The lower gears of an open wire feeder turn where a hand may rest while threading wire. They need a cover in front that leaves the wire itself in view.

Datum: the wire line, midway between the two pairs of rolls, seen from the front.
- Pinion: 42 mm across, 33 mm below the wire. Lower rolls: geared, 32 mm across, 15 mm below and 30 mm to each side.
- Two posts on the body, each with an M4 thread 9 mm deep: 62 mm to the left and 77 mm to the right, both 52 mm below. Their ends stand 28 mm in front of the heads of the rolls' screws, and 46 mm in front of the gears.
- A gas valve begins 74 mm to the left. The body ends 85 mm to the right.
- The body carries welding voltage, inside a fenced cell.
- 400 a year.

The posts already hold it clear of everything that turns, so it is drawn as a flat plate. It is 156 × 69 mm and 2 mm thick.

Its top edge lies 7 mm below the wire. That covers the whole pinion and most of the lower rolls, and leaves the wire and the nip open for threading. The lower edge is 76 mm down, 22 mm past the pinion. At the left it stops 3 mm short of the valve, and at the right it is flush with the body.

It keeps off a hand laid against the front, but not fingers that curl over the top edge or under the lower one: 28 mm is open behind it, and they reach the gears. A lip folded back from the top edge wouldn't stop them: the rolls' screws leave room for only 25 mm of it, the gears lie 46 mm back, and the nip above it has to stay open. So the feed motor must be off, and unable to start, while a hand is at the nip or behind the plate. Its only supply comes through the largest of the three plugs on its terminal box, behind the body; pulling either of the others leaves it live. Whoever threads the wire pulls the largest plug first, and puts it back once the hand is out. The torch's crash contact runs through the same plug to the stop circuit, so pulling it stops the robot too.

A printed polyester label, 100 × 40 mm, lies between the two screws and reads "Pull the largest plug on the feed motor's box before reaching to the rolls or behind this plate". The plate alone doesn't keep fingers out: that rests on the plug being pulled.

5052-H32 sheet is laser-cut with two 4.5 mm holes and 3 mm corners, then tumbled and powder-coated. The label is stuck on last. There is no bend and no tool to pay for.

The plate is screwed to a live body, so it guards against the gears and not against voltage. That is left to the fence.

CAD program (build123d, mm):

```python
"""Feeder guard.

Seen from the front, x points right, y up and z toward the viewer. The origin is on the wire line,
111 mm to the right of the brief's datum; the plate's back, on the posts, is z = 0.
A label goes on the front after coating: the largest plug on the feed motor's box is pulled before a hand reaches in.
"""

import math
from collections import namedtuple
from build123d import *

CLEAR = {3: 3.4, 4: 4.5, 5: 5.5, 6: 6.6, 8: 9, 10: 11, 16: 18}
Holes = namedtuple("Holes", "way level spots d depth kind", defaults=("drill",))  # drill, tap or ream, from the mouth


def box(u0, v0, u1, v1, r):
    return [(u0, v0, r), (u1, v0, r), (u1, v1, r), (u0, v1, r)]


def outline(corners, inset=0):
    """The face inside corners (u, v, radius), which run anticlockwise, less an inset all round."""
    bends = []
    for before, (u, v, r), after in zip([corners[-1], *corners], corners, [*corners[1:], corners[0]]):
        here = Vector(u, v)
        a, b = (here - Vector(before[:2])).normalized(), (Vector(after[:2]) - here).normalized()
        turn = math.atan2(a.cross(b).Z, a.dot(b))
        side, inward = math.copysign(1, turn), Vector(-a.Y - b.Y, a.X + b.X).normalized()
        here += inward * (inset / math.cos(turn / 2))
        r = max(r - side * inset, 1) if r else 0
        run = r * abs(math.tan(turn / 2))
        bends.append((here - a * run, here + inward * (side * r * (1 / math.cos(turn / 2) - 1)), here + b * run))
    edges = []
    for bend, following in zip(bends, [*bends[1:], bends[0]]):
        if (bend[0] - bend[2]).length > 1e-6:
            edges.append(Edge.make_three_point_arc(*bend))
        if (following[0] - bend[2]).length > 1e-6:
            edges.append(Edge.make_line(bend[2], following[0]))
    return Face(Wire(edges))


SHEET_T = 2
FEEDER_X = (-200, -26)
GUARD_Y = -40
GUARD, GUARD_THREADS = box(-182, -76, FEEDER_X[1], -7, 3), Holes("-Y", GUARD_Y, [(-173, -52), (-34, -52)], 4, 9, "tap")
corners = GUARD
thickness = SHEET_T
spots = GUARD_THREADS.spots
screw = 4

with BuildPart() as plate:
    with BuildSketch():
        add(outline(corners))
        with Locations(spots):
            Circle(CLEAR[screw] / 2, mode=Mode.SUBTRACT)
    extrude(amount=thickness)

result = plate.part
```
